At the end of each quadcopter boom we need one piece that holds the motor upright and lands the craft. There are four per craft, 120,000 a year.

Heights are from the floor, distances from the motor axis:

- Boom: 3 mm square tube, 2 mm bore, axis 23 mm up, ending 5.5 mm inboard.
- Motor: 7 mm can, 20 mm long, top face 26.8 mm up, pressed in from below. It runs warm. Two 0.6 mm leads climb its inboard side into the boom.
- Motor cup, fitted from below after the motor: 8.45 mm across, lowest point 3.3 mm up. An outboard nib, 3 mm wide, reaches 4.8 mm out, its underside 10 mm up. A lead channel, 2.9 mm wide, reaches 5 mm inboard.

The rotor pulls up with 0.22 N. In a flat fall from 1 m each pod takes a quarter of a 38 g craft, and the motor with its propeller is thrown down with about 10 N. It must not leave its seat.

Springy legs, a snap and a press fit in one piece point to moulded PA6.

The sleeve is 11 mm high. Its 7.05 mm bore has four ribs that the can squeezes by 0.1 mm, and a lip of 5.6 mm bore takes the thrust. Four vents a side cool the motor, and a groove 1.5 mm wide takes the leads. The boom goes 11.9 mm deep into a ribbed square socket.

Two legs, 1.9 mm wide, thin from 3.6 mm to 1.5 mm deep and join in a horseshoe foot. They can give 3.3 mm before the cup meets the floor. The foot's 4.45 mm inner radius, centred 0.1 mm outboard, lets the motor straight through. The corners of the cup's nib would catch on it by 0.5 mm, so the cup comes up 0.7 mm inboard until the nib is past the foot.

A hook 1.3 mm thick hangs outboard and catches 0.5 mm under the nib. It is 6.8 mm long, so snapping strains it 1.5 × 1.3 × 0.5 / 6.8² = 2%. The 0.4 mm of room above it lets a long motor snap in too.

The mould parts along the middle, with slides for the foot and the socket. The legs need a drop test.

The part in CadQuery (millimetres):

```python
"""Pod."""

import math
import cadquery as cq

BOOM_Z = 23                        # boom axis above the floor
WALL = 0.8
LEAD_IN = 0.3
SEAT_PLAY, RIB_V, RIB_RAMP = 0.05, 0.3, 1
RIB_BITE, CAN_BITE = 0.05, 0.1     # booms part by hand; the vented sleeve round a can gives more
BOOM = 3
BOOM_BORE = 2
BOOM_SHORT = 5.5                   # its outer end to the motor axis
SOCKET, SOCKET_EDGE = 4.6, 0.4
SOCKET_BORE = BOOM + SEAT_PLAY
SOCKET_UNDER = BOOM_Z - SOCKET / 2
BOOM_RIB_PITCH = 2.2               # two ribs on each flank grip; the plain top and bottom bear the bending
MOTOR_D = 7
MOTOR_TOP = 26.8
MOTOR_SEAT = MOTOR_D + SEAT_PLAY
MOTOR_RIBS = (35, 150, -150, -35)  # bearings of the ribs, between the vents and the groove
POD_MOUTH = 17.4                   # mouth of the socket to the motor axis
SLEEVE_FOOT, POD_TOP = 16.4, 27.4
SLEEVE_PLAN = [(6.7, 0), (5.8, 2.1), (3.5, 3.5), (0, 4.3), (-3, 3.6), (-BOOM_SHORT, 1.6)]     # half outline, from the bumper nose back
NOSE_CHIN, NOSE_SWEEP = 4.3, 7     # the nose sweeps back to this reach at the sleeve's foot, over this height
LIP_BORE = 5.6                     # the can stops under this lip, which takes the thrust
VENT_FROM, VENT_TO, VENT_H, VENT_PITCH, VENT_COUNT, VENT_Z = -2.6, 2.2, 1.4, 2.5, 4, 21.8
GROOVE_W, GROOVE_REACH = 1.5, 4.8  # way for the motor leads beside the can
PIP_AT, PIP_D, PIP_H = 13, 2.2, 0.3
BLEND_FROM, BLEND_TO = -7.5, (-3, 3.4)              # the socket's flanks sweep out into the sleeve
FOOT_X, FOOT_R, FOOT_H = 0.1, 5.4, 1.5              # horseshoe: centre, mean radius, height
LEG_W, LEG_EDGE = 1.9, 0.5         # the legs are springs: in a hard landing they give until the cup takes the load
LEG = [(-10.0, 1.25, 21.6, 3.6, 65), (-9.3, 1.6, 19.8, 3.45, 66), (-8.6, 2.0, 18.0, 3.3, 67), (-7.4, 2.8, 15.0, 3.0, 68), (-6.2, 3.6, 12.0, 2.7, 69),
       (-5.1, 4.3, 9.0, 2.4, 71), (-4.2, 4.9, 6.2, 2.2, 73), (-3.4, 5.3, 3.6, 2.1, 70), (-2.6, FOOT_R, 2.0, 1.9, 52),
       (-1.3, FOOT_R, 1.0, 1.6, 24), (FOOT_X, FOOT_R, FOOT_H / 2, FOOT_H, 0)]
CUP_WALL = 0.7
CUP_R = MOTOR_SEAT / 2 + CUP_WALL
HOOK_W, HOOK_T, HOOK_ROOT, HOOK_Z = 3, 1.3, 20.5, 9.6
HOOK_BITE, HOOK_LAND, HOOK_PLAY, HOOK_RAKE, HOOK_LEAD = 0.5, 0.4, 0.1, 10, 30
HOOK_TIP = CUP_R + HOOK_PLAY


def crush_rib(bite, depth):
    """A rib, its tip toward -x; the origin lies on the face of what it grips."""
    return cq.Workplane().polyline([(-bite, 0), (RIB_V - bite, -RIB_V), (RIB_V - bite, RIB_V)]).close().extrude(depth)


def round_seat(diameter, depth, bearings, bite):
    """The ribbed seat of a can or shaft, from its mouth at the origin along +z, with a lead-in that ramps the ribs."""
    rib = crush_rib(bite, depth).translate((diameter / 2, 0, 0))
    seat = cq.Workplane().circle((diameter + SEAT_PLAY) / 2).extrude(depth)
    for bearing in bearings:
        seat = seat.cut(rib.rotate((0, 0, 0), (0, 0, 1), bearing))
    return seat.union(cq.Workplane(obj=cq.Solid.makeCone(diameter / 2 + LEAD_IN, diameter / 2 - 2 * bite, RIB_RAMP)))


def boom_seat(depth):
    """The square seat of a boom, likewise, y up, ribbed on its flanks, with a way for the leads beyond its floor."""
    rib = crush_rib(RIB_BITE, depth)
    seat = cq.Workplane().rect(SOCKET_BORE, SOCKET_BORE).extrude(depth)
    for bearing in (0, 180):
        for y in (-BOOM_RIB_PITCH / 2, BOOM_RIB_PITCH / 2):
            seat = seat.cut(rib.translate((BOOM / 2, y, 0)).rotate((0, 0, 0), (0, 0, 1), bearing))
    mouth, throat = BOOM + 2 * LEAD_IN, BOOM - 4 * RIB_BITE
    lead_in = cq.Workplane().rect(mouth, mouth).workplane(offset=RIB_RAMP).rect(throat, throat).loft()
    return seat.union(lead_in).union(cq.Workplane().circle(BOOM_BORE / 2).extrude(depth + 3 * WALL))


def leg_plane(x, y, z, slope):
    """Square to a leg as seen from the side: its x points away from the pod's middle, its y up and outboard."""
    return cq.Plane((x, y, z), xDir=(0, 1, 0), normal=(math.cos(math.radians(slope)), 0, -math.sin(math.radians(slope))))


def leg_section(x, y, z, depth, slope):
    # three corners are round; the upper inner one stays sharp for the core to shut off on
    section = cq.Face.makePlane(depth, LEG_W)
    section = section.fillet2D(LEG_EDGE, [v for v in section.Vertices() if v.X > 0 or v.Y < 0])
    return section.moved(cq.Location(leg_plane(x, y, z, slope)))


def pod_bore():
    """The motor's seat from below, with its lead-in, the lip that stops the can and the groove for the leads."""
    seat = round_seat(MOTOR_D, MOTOR_TOP - SLEEVE_FOOT, MOTOR_RIBS, CAN_BITE).translate((0, 0, SLEEVE_FOOT))
    lip = cq.Workplane(origin=(0, 0, SLEEVE_FOOT)).circle(LIP_BORE / 2).extrude(POD_TOP - SLEEVE_FOOT)
    groove = (
        cq.Workplane(origin=(-GROOVE_REACH, 0, SLEEVE_FOOT))
        .box(GROOVE_REACH, GROOVE_W, BOOM_Z - SLEEVE_FOOT, centered=(False, True, False))
    )
    return seat.union(lip).union(groove)


def catch(x, height):
    """A point of the raked face by which nib and hook hold each other; the face has this height over the hook's tip."""
    return x, height - (x - HOOK_TIP) * math.tan(math.radians(HOOK_RAKE))


def pod_hook():
    """The hook, drawn as seen from the side, with a lead-in for the cup's nib."""
    inner, land = HOOK_TIP + HOOK_BITE + HOOK_PLAY, HOOK_Z - HOOK_LAND
    end = land - (inner - HOOK_TIP) / math.tan(math.radians(HOOK_LEAD))
    outer, toe = inner + HOOK_T, HOOK_T - HOOK_LAND
    return (
        cq.Workplane("XZ")
        .moveTo(NOSE_CHIN, HOOK_ROOT)
        .lineTo(outer, HOOK_ROOT)
        .lineTo(outer, end + toe)
        .tangentArcPoint((outer - toe, end), relative=False)
        .lineTo(inner, end)
        .lineTo(HOOK_TIP, land)
        .lineTo(HOOK_TIP, HOOK_Z)
        .lineTo(*catch(inner, HOOK_Z))
        .lineTo(inner, SLEEVE_FOOT - (inner - NOSE_CHIN))
        .tangentArcPoint((NOSE_CHIN, SLEEVE_FOOT), relative=False)
        .close()
        .extrude(HOOK_W / 2, both=True)
    )


def pod_seat():
    mouth = cq.Plane((-POD_MOUTH, 0, BOOM_Z), xDir=(0, 1, 0), normal=(1, 0, 0))
    return cq.Workplane(obj=boom_seat(POD_MOUTH - BOOM_SHORT).val().moved(cq.Location(mouth)))


def pod_socket():
    """The outside of the boom's socket, whose flanks sweep out into the sleeve."""
    return (
        cq.Workplane(origin=(0, 0, SOCKET_UNDER))
        .moveTo(-POD_MOUTH, 0)
        .lineTo(-POD_MOUTH, SOCKET / 2)
        .lineTo(BLEND_FROM, SOCKET / 2)
        .tangentArcPoint(BLEND_TO, relative=False)
        .lineTo(BLEND_TO[0], 0)
        .mirrorX()
        .extrude(SOCKET)
        .edges("not |Z")
        .filter(lambda e: abs(e.Center().y) >= SOCKET / 2 - 0.01)
        .fillet(SOCKET_EDGE)
    )


sections = [leg_section(*row) for row in LEG]

# sleeve with its bumper nose
sleeve = (
    cq.Workplane(origin=(0, 0, SLEEVE_FOOT))
    .spline(SLEEVE_PLAN, tangents=[(0, 1), (-1, -1)])
    .lineTo(-BOOM_SHORT, 0)
    .mirrorX()
    .extrude(POD_TOP - SLEEVE_FOOT)
)
reach, brow = SLEEVE_PLAN[0][0] + 0.1, SLEEVE_FOOT + NOSE_SWEEP
under_nose = (
    cq.Workplane("XZ")
    .moveTo(reach, POD_TOP)
    .lineTo(reach, brow, forConstruction=True)
    .tangentArcPoint((NOSE_CHIN, SLEEVE_FOOT), relative=False)
    .lineTo(reach, SLEEVE_FOOT)
    .close()
    .extrude(MOTOR_D, both=True)
)
crown = -MOTOR_D / 2 + 0.1
nape = (-BOOM_SHORT - 0.1, BOOM_Z + SOCKET / 2 - 0.2)
over_nape = (
    cq.Workplane("XZ")
    .moveTo(crown + 1, POD_TOP + 0.1)
    .lineTo(crown, POD_TOP, forConstruction=True)
    .tangentArcPoint(nape, relative=False)
    .lineTo(nape[0], POD_TOP)
    .close()
    .extrude(MOTOR_D, both=True)
)
pod = sleeve.cut(under_nose).cut(over_nape)

# boom socket, with the round pip under it, and the hook
pip = cq.Solid.makeCone(PIP_D / 2 - PIP_H, PIP_D / 2, PIP_H, pnt=cq.Vector(-PIP_AT, 0, SOCKET_UNDER - PIP_H))
pod = pod.union(pod_socket()).union(cq.Workplane(obj=pip)).union(pod_hook())

# two legs and the horseshoe foot that joins them
leg = cq.Workplane(obj=cq.Solid.makeLoft([section.outerWire() for section in sections]))
foot = cq.Workplane(obj=sections[-1]).revolve(180, (FOOT_X, 0, 0), (FOOT_X, 0, -1))
pod = pod.union(leg).union(leg.mirror("XZ")).union(foot)

# cooling vents between the ribs
vents = (
    cq.Workplane("XZ", origin=((VENT_FROM + VENT_TO) / 2, 0, VENT_Z))
    .rarray(1, VENT_PITCH, 1, VENT_COUNT)
    .rect(VENT_TO - VENT_FROM, VENT_H)
    .extrude(MOTOR_D, both=True)
    .edges("|Y")
    .fillet(0.5)
)

result = pod.cut(vents).cut(pod_bore()).cut(pod_seat())
```
